- The upturned right wing tip of a drone that has no rudder: it must keep the aircraft pointing forwards.
- Datum: the aircraft's nose, x to the right, y aft, z up.
- Joint: a flat rib face at x = 759, with the wing section from y = 407 to 706, about 29 thick.
- A 10 mm spar leaves the rib at y = 480, z = -2, swept back 27 degrees, and ends at x = 772. The tip slides on along it.
- The rib is 3 thick and has a slot of 8.8 × 7.3 at y = 590.8, z = 2, to stop rotation. It also has openings of 38 × 14 at y = 446 and 80 × 17 at y = 535.
- Side area: at least 0.011 m².
- No farther out than x = 800.
- Side load: 3 N in cruise, 8 N in a dive; knocks on grass.
- 200 a year, and as many mirrored; -20 to 40 C.

A thick wing section has to turn upwards and thin out to an edge, within a short distance. Printing in nylon powder makes that shape with no mould, and PA12 puts up with knocks.

The tip curves from level to upright by x = 799 and rises to z = 82. That gives about 0.013 m² of side area. Most of it is hollow with 1 mm walls; the thin upper end is solid, since there is no room for a cavity.

A 10.3 mm bore takes the last 15 mm of spar, and a chamfered 7 mm peg enters the rib's slot, so glue only has to hold the tip on. Solid material is left around the bore and behind the peg, where the load goes in. Two slots in the joint face let the loose powder out. They are 2 mm less high than the rib's openings, so they disappear behind the joint. The inner face has a shallow oval dent.

CAD program (FreeCAD, mm):

```python
"""Right winglet."""

import math
import FreeCAD as App
import Part
from FreeCAD import Vector

PLY = 3
PRINT_PLAY = 0.3
ROOT_X = 100  # joint between centre section and wing
TIP_X = 759  # joint between wing and winglet
LE_ROOT, LE_SWEEP = 27, 30
HINGE_X, HINGE_Y, HINGE_Z, HINGE_SWEEP = 172, 447, 8, 19  # inner end of the elevon's hinge
HINGE_T = 12
ELEVON_CHORD, TE_T = 54, 2
TOP_SLOPE = 5  # of the flat rear of the reflexed section
FLAT = 40  # the section is flat from this far ahead of the hinge
DROOP = 6  # of the tip's leading edge: the washout
NOSE_POLE = {1: (19, 11), -1: (-16, -8)}  # upper and lower skin, at root and tip: fullness of the nose
CREST_POLE = {1: (54, 23), -1: (-23, -11)}  # and of the crest
CREST_AT, SHOULDER_AT = 0.22, 0.62  # along the curved part of the chord
FRAME_Z = -2
SPAR_D, SPAR_X, SPAR_Y, SPAR_SWEEP, SPAR_L = 10, 120, 154, 27, 732  # it ends in the winglet
TIP_RIB_SLOTS = ((446, -2, 38, 14), (535, 2, 80, 17), (625, 2, 44, 8))
WINGLET = ((0, 759, 0, 0, 407, 706, 1), (13, 772, 0, 6, 423, 712, 0.9), (26, 785, 3, 26, 447, 719, 0.68), (40, 794, 13, 60, 478, 725, 0.42),
           (57, 797, 30, 86, 523, 728, 0.22), (77, 798, 50, 89, 590, 729, 0.16), (97, 798.5, 70, 90, 668, 730, 0.12), (109, 799, 82, 90, 718, 730, 0.08))
WINGLET_WALL, WINGLET_HOLLOW = 1, 72
DIMPLE_RUN, DIMPLE_AT, DIMPLE = 50, 0.96, (14, 70, 0.7)  # the oval in its inner face: radius across, half length and depth of the body that dents it
PEG_D, PEG_Y, PEG_BOSS = 7, 590, 7
POD_HALF = 216


def sin(degrees):
    return math.sin(math.radians(degrees))


def cos(degrees):
    return math.cos(math.radians(degrees))


def tan(degrees):
    return math.tan(math.radians(degrees))


def bezier(poles, t):
    while len(poles) > 1:
        poles = [a * (1 - t) + b * t for a, b in zip(poles, poles[1:])]
    return poles[0]


def through(rows, s, column=1):
    """The value at s of a smooth curve through the rows, which never overshoots them."""
    at, values = [r[0] for r in rows], [r[column] for r in rows]
    rates = [(v - u) / (b - a) for a, b, u, v in zip(at, at[1:], values, values[1:])]
    slopes = [rates[0], *(2 * p * q / (p + q) if p * q > 0 else 0 for p, q in zip(rates, rates[1:])), rates[-1]]
    if s <= at[0] or s >= at[-1]:
        return values[0 if s <= at[0] else -1]
    k = max(i for i, a in enumerate(at) if a <= s)
    step = at[k + 1] - at[k]
    return bezier([values[k], values[k] + slopes[k] * step / 3, values[k + 1] - slopes[k + 1] * step / 3, values[k + 1]], (s - at[k]) / step)


BOTTOM_RISE = (HINGE_T - TE_T) / ELEVON_CHORD - tan(TOP_SLOPE)


def leading_edge(x):
    return LE_ROOT + (x - ROOT_X) * tan(LE_SWEEP)


def hinge_line(x):
    return HINGE_Y + (x - HINGE_X) * tan(HINGE_SWEEP)


def rear_height(p, skin):
    """Height of the flat rear of the section over the hinge, p behind it."""
    return -p * tan(TOP_SLOPE) if skin > 0 else p * BOTTOM_RISE - HINGE_T


def rear_point(x, p, skin):
    return Vector(x, hinge_line(x) + p / cos(HINGE_SWEEP), HINGE_Z + rear_height(p, skin))


def wing_poles(x, skin, inset=0):
    """Of the section at x, from the nose to where the flat begins; inset lies under the wing's surface."""
    share = (x - ROOT_X) / (TIP_X - ROOT_X)
    nose = Vector(x, leading_edge(x), -DROOP * (x - POD_HALF) / (TIP_X - POD_HALF))
    end = rear_point(x, -FLAT, skin)
    chord = end.y - nose.y
    aft, sunk = Vector(0, inset / cos(LE_SWEEP), 0), Vector(0, 0, -skin * inset)
    return [nose + aft, nose + Vector(0, 0, bezier(NOSE_POLE[skin], share)) + aft + sunk, Vector(x, nose.y + CREST_AT * chord, bezier(CREST_POLE[skin], share)) + sunk,
            rear_point(x, -FLAT - (1 - SHOULDER_AT) * chord * cos(HINGE_SWEEP), skin) + sunk, end + sunk]


def bezier_edge(poles):
    curve = Part.BezierCurve()
    curve.setPoles(poles)
    return curve.toShape()


def line(start, end):
    return Part.LineSegment(start, end).toShape()


def foil(upper, lower):
    """A section from each skin's five poles and the end of its flat."""
    return Part.Wire([bezier_edge(upper[:5]), line(upper[4], upper[5]), line(upper[5], lower[5]), line(lower[5], lower[4]), bezier_edge(lower[4::-1])])


SPAR_LINE = ((SPAR_X, SPAR_Y), (SPAR_X + SPAR_L * cos(SPAR_SWEEP), SPAR_Y + SPAR_L * sin(SPAR_SWEEP)))


def winglet_poles(run, skin, wall=0):
    x, z, cant, front, rear, share = (through(WINGLET, run, k) for k in range(1, 7))
    nose, tail = leading_edge(TIP_X), rear_point(TIP_X, ELEVON_CHORD, 1)
    end = ELEVON_CHORD * (HINGE_T - 3.2 * wall / share) / (HINGE_T - TE_T) if wall else ELEVON_CHORD  # the hollow ends where it is a wall wide
    poles = wing_poles(TIP_X, skin) + [rear_point(TIP_X, end, skin)]
    heights = [p.z * share - skin * wall * (k > 0) for k, p in enumerate(poles)]
    heights[5] += 0 if wall else skin * (1 - share) * TE_T / 3
    along = [front + (p.y - nose) * (rear - front) / (tail.y - nose) + 9 * wall * (k < 3) for k, p in enumerate(poles)]
    return [Vector(x - h * sin(cant), y, z + h * cos(cant)) for y, h in zip(along, heights)]


def winglet_section(run, wall=0):
    return foil(*(winglet_poles(run, skin, wall) for skin in (1, -1)))


def loft(sections):
    return Part.makeLoft(sections, True, False, False, 8)


def dimple(grow):
    turn = App.Rotation(Vector(0, 1, 0), -through(WINGLET, DIMPLE_RUN, 3)) * App.Rotation(Vector(1, 0, 0), -TOP_SLOPE / 2)
    place = App.Placement(bezier(winglet_poles(DIMPLE_RUN, 1)[:5], DIMPLE_AT), turn)
    across, along, deep = DIMPLE
    centre = Vector(0, 0, across - deep)
    end = Vector(0, along + 3 * grow, 0)
    ellipse = Part.Ellipse(centre + end, centre + Vector(across + grow, 0, 0), centre)
    half = Part.Face(Part.Wire([ellipse.toShape(0, math.pi), line(centre - end, centre + end)]))
    oval = half.revolve(centre, Vector(0, 1, 0), 360)
    return oval.transformed(place.toMatrix())


def slot(x, y, z, length, height, depth):
    r = height / 2
    h = length / 2 - r
    a, b = Vector(x, y - h, z - r), Vector(x, y + h, z - r)
    c, d = Vector(x, y + h, z + r), Vector(x, y - h, z + r)
    outline = Part.Wire([line(a, b), Part.Arc(b, Vector(x, y + h + r, z), c).toShape(),
                         line(c, d), Part.Arc(d, Vector(x, y - h - r, z), a).toShape()])
    return Part.Face(outline).extrude(Vector(depth, 0, 0))


def right_winglet():
    spar_end = App.Placement(Vector(*SPAR_LINE[1], FRAME_Z),
                             App.Rotation(Vector(0, 0, 1), Vector(sin(SPAR_SWEEP), -cos(SPAR_SWEEP), 0), Vector(cos(SPAR_SWEEP), sin(SPAR_SWEEP), 0), "ZXY")).toMatrix()

    room = loft([winglet_section(1.2 + (WINGLET_HOLLOW - 1.2) * k / 10, WINGLET_WALL) for k in range(11)])
    # a rib behind the peg and one round the spar
    room = room.cut(Part.makeBox(2 * PEG_BOSS, PEG_D + 2, 60, Vector(TIP_X - PEG_BOSS, PEG_Y - (PEG_D + 2) / 2, 2 - 30)))
    spar_rib = Part.makeBox(60, SPAR_D + 2.6, 30, Vector(-30, -(SPAR_D + 2.6) / 2, 1.5 - 30))
    room = room.cut(spar_rib.transformed(spar_end))
    room = room.cut(dimple(WINGLET_WALL))

    tip = loft([winglet_section(WINGLET[-1][0] * k / 16) for k in range(17)])
    tip = tip.cut([room, dimple(0)])

    peg_l = PLY + 0.3
    peg = Part.makeCylinder(PEG_D / 2, peg_l, Vector(TIP_X + 0.5 - peg_l, PEG_Y, 2), Vector(1, 0, 0))
    peg = peg.makeChamfer(0.5, [min(peg.Edges, key=lambda e: e.CenterOfMass.x)])
    tip = tip.fuse(peg)

    spar = Part.makeCylinder((SPAR_D + PRINT_PLAY) / 2, 30, Vector(0, 0, 0.3 - 30))
    tip = tip.cut(spar.transformed(spar_end))

    # the powder runs out here
    return tip.cut([slot(TIP_X - 1, y, z, length, height - 2, 4) for y, z, length, height in TIP_RIB_SLOTS[:2]])


result = right_winglet()
Part.show(result)
```
